An electronics box on a drone's leg needs its lid. Build quantity is 400 a year.

With the box's rim as z = 0 and its middle as origin, the box is 108 x 66 mm outside, with 6 mm corners and sides that narrow slightly below the rim. Two posts inside end level with the rim at (0, ±28.5) and take 2.9 mm thread-forming screws, 13 mm long. A foam sheet 3 mm thick lies inside the lid, over the whole rim, and should be squeezed to 2 mm, no more.

Leads leave through one end of the box; the highest reaches 6 mm below the rim. The box hangs on its side along the leg, with the lid facing outward and 20.5° up and the leads at the lower end. It hangs in sun, rain and spray mist, and is opened with a screwdriver for repairs. There is no other load than handling.

Sunlight and rain suggest ASA, and a thin shell with a lip and posts is a simple moulding, open on one side. Walls and roof are 2 mm.

The lip reaches 3 mm below the rim outside the box, so water drips off past the joint. It still clears the highest lead by 3 mm. The lid measures 112.8 x 70.8 mm at its mouth, which leaves 0.5 mm round the box there and, as both are drafted, 0.3 mm at the rim. It is 7 mm high in all.

The roof's underside lies 2 mm above the rim. Two posts of 5.6 mm come down from it to the box's own posts, so the screws stop there and the foam is squeezed from 3 to 2 mm however hard they are tightened. The screw holes are 3.2 mm. Outer edges have a 3 mm radius and inner ones 1 mm, which keeps the wall even.

CAD program (CadQuery, mm):

```python
"""Leg box lid. The box's rim lies on z = 0; the posts of the screws set how far the liner is squeezed."""

import cadquery as cq

DRAFT = 1.5
CORNER_R = 1  # inner edge of the roof; the outer edge adds the wall to it
BOX = (108, 66, 22)
BOX_WALL = 2
LID_H = 7
LID_LIP = 3
LID_SCREWS = [(0, -28.5), (0, 28.5)]
LID_POST = 5.6


def wedge(half_x, half_y, z0, z1, radius):
    """A rounded block that stands on z0 and narrows toward z1."""
    outline = cq.Sketch().rect(2 * half_x, 2 * half_y).vertices().fillet(radius)
    return cq.Workplane("XY", origin=(0, 0, z0)).placeSketch(outline).extrude(z1 - z0, taper=DRAFT)


half_x, half_y = BOX[0] / 2 + BOX_WALL + 0.4, BOX[1] / 2 + BOX_WALL + 0.4

lid = wedge(half_x, half_y, -LID_LIP, LID_H - LID_LIP, 8).faces(">Z").edges().fillet(CORNER_R + BOX_WALL)
cavity = (
    wedge(half_x - BOX_WALL, half_y - BOX_WALL, -LID_LIP, LID_H - LID_LIP - BOX_WALL, 6)
    .faces(">Z")
    .edges()
    .fillet(CORNER_R)
)
posts = (
    cq.Workplane("XY")
    .pushPoints(LID_SCREWS)
    .circle(LID_POST / 2)
    .extrude(LID_H - LID_LIP - 1, taper=-DRAFT)
)

result = (
    lid.cut(cavity)
    .union(posts)
    .faces(">Z")
    .workplane(origin=(0, 0, 0))
    .pushPoints(LID_SCREWS)
    .hole(3.2)
)
```
